- Leads oil from the foot of a swivel rotor to two hoses in a grab's frame, and makes the rotor turn with the frame.
- Datum: the rotor's foot, 66 mm across, facing down. Two 16 mm oil ways open there, 16 mm to the front and rear of centre; two M10 threads, 18 mm deep, are 24 mm to the left and right.
- The frame's top plate lies 15 to 45 mm below the datum, with a window 75 mm wide and 85 mm front to rear, corners 8 mm. The frame may shift slightly against the rotor.
- Hoses attach below the plate, one at the front and one at the rear, by G3/4 adaptors with 36 mm nuts.
- A moving cylinder passes 94 mm below the datum.
- 350 bar in either line; 170 Nm of seal friction to overcome.
- 150 a year.

The window can do the driving if the block fits it loosely. At 74 x 84 mm it has 0.5 mm all round: the frame turns it by its flanks, but can't push the rotor sideways.

It is 90 mm high, which puts the side ports 26 mm below the plate and leaves 4 mm over the cylinder. The two M10 screws from below therefore have their heads sunk 14 mm.

Each oil way is a straight 16 mm drilling that meets its G3/4 port, with 16 mm of steel between the two. An O-ring in a 25 mm groove seals each at the rotor. At 350 bar one ring pushes with 35 x 491 = 17 kN; two grade 10.9 screws clamp with about 85 kN.

Flat faces and crossing holes make it a milling job, from solid C45. A casting would risk porosity at this pressure and needs a pattern for 150 pieces.

The part in CadQuery (millimetres):

```python
"""Swivel block. z = 0 lies against the rotor."""

import math
import cadquery as cq

G12 = 20.96
G34 = 26.44
G34_CORE = 24.5
STUD_L = {G12: 14, G34: 16}
PORT_THREAD = {d: length + 3 for d, length in STUD_L.items()}
ROTOR_WAY = 16
ROTOR_WAY_Y = 16
FEED_X = 74
FEED_Y = 84
FEED_H = 90
FEED_CORNER = 4
FEED_PORT_Z = 19
FEED_SCREW_X = 24
FEED_SINK_D = 18
FEED_SINK = 14
FACE_RING, FACE_CORD, FACE_GROOVE_DEEP = 20, 2.5, 1.9
FEED_SCREWS = [(-FEED_SCREW_X, 0), (FEED_SCREW_X, 0)]


def blind(d, depth):
    return cq.Workplane("XY").circle(d / 2).extrude(-depth)


def oil_way(d, depth):
    """A drilled hole with its point."""
    tip = d / 2 * math.tan(math.radians(20))
    return (
        cq.Workplane("XZ")
        .polyline([(0, 0), (d / 2, 0), (d / 2, -depth), (0, -depth - tip)])
        .close()
        .revolve(360, (0, 0, 0), (0, 1, 0))
    )


def port(d, core, drilled):
    return oil_way(core, drilled).union(blind(d, PORT_THREAD[d]))


ROTOR_SIDES = (-1, 1)
FACE_GROOVE_D = FACE_RING + 2 * FACE_CORD  # the O-ring lies against the groove's outer wall

block = (
    cq.Workplane("XY")
    .rect(FEED_X, FEED_Y)
    .extrude(-FEED_H)
    .edges("|Z")
    .fillet(2 * FEED_CORNER)
)
for side in ROTOR_SIDES:
    rotor_way = oil_way(ROTOR_WAY, FEED_H - FEED_PORT_Z).union(blind(FACE_GROOVE_D, FACE_GROOVE_DEEP))
    block = block.cut(rotor_way.translate((0, side * ROTOR_WAY_Y, 0)))
    block = block.cut(
        port(G34, G34_CORE, FEED_Y / 2 - ROTOR_WAY_Y)
        .rotate((0, 0, 0), (1, 0, 0), -90 * side)
        .translate((0, side * FEED_Y / 2, FEED_PORT_Z - FEED_H))
    )
block = (
    block.faces("<Z")
    .workplane(origin=(0, 0, -FEED_H))
    .pushPoints(FEED_SCREWS)
    .cboreHole(11, FEED_SINK_D, FEED_SINK)
)

result = block
```
